A lead screw's two fixed ball bearings are clamped by a nut on the screw's journal. This part passes the nut's force to the inner ring.

Datum: the front bearing's outer face. The journal is 6 mm thick, and its M6 thread runs from 3 to 14 mm beyond the datum. The inner ring is 10.2 mm across and the outer ring begins at 10.8 mm. The housing's wall is 4.4 mm thick beyond the datum, with a 15 mm hole round the journal. The nut is 7 mm high and 10 mm across flats, must be fully on its thread, and has to be reached with a spanner.

The screw's thrust peaks at 150 N and reverses. The part turns with the screw, in a cleanroom. We use 60 a year.

The length decides this part. It should exceed 4.4, or the nut sinks partly into the housing's hole and the spanner loses some of its flats. It can't exceed 14 - 7 = 7, or the nut runs off its thread. At 5 the nut stands 0.6 clear of the wall.

The outside is 9. That bears on the 10.2 inner ring and stays 0.9 a side off the outer ring, which doesn't turn. The bore of 6.2 slips over the journal and its thread.

The section is π/4 x (9² - 6.2²) = 33 mm², so 150 N of thrust adds under 5 MPa to the nut's clamping. I turn it from 303 stainless bar, which cuts cleanly and doesn't rust. Facing after parting off makes both ends parallel, so that the nut doesn't tilt the ring.

The part in CadQuery (millimetres):

```python
"""Bearing spacer."""

import cadquery as cq

JOURNAL_D = 6
SPACER_D = 9
SPACER_L = 5

result = (
    cq.Workplane("XY")
    .circle(SPACER_D / 2)
    .circle((JOURNAL_D + 0.2) / 2)
    .extrude(SPACER_L)
)
```
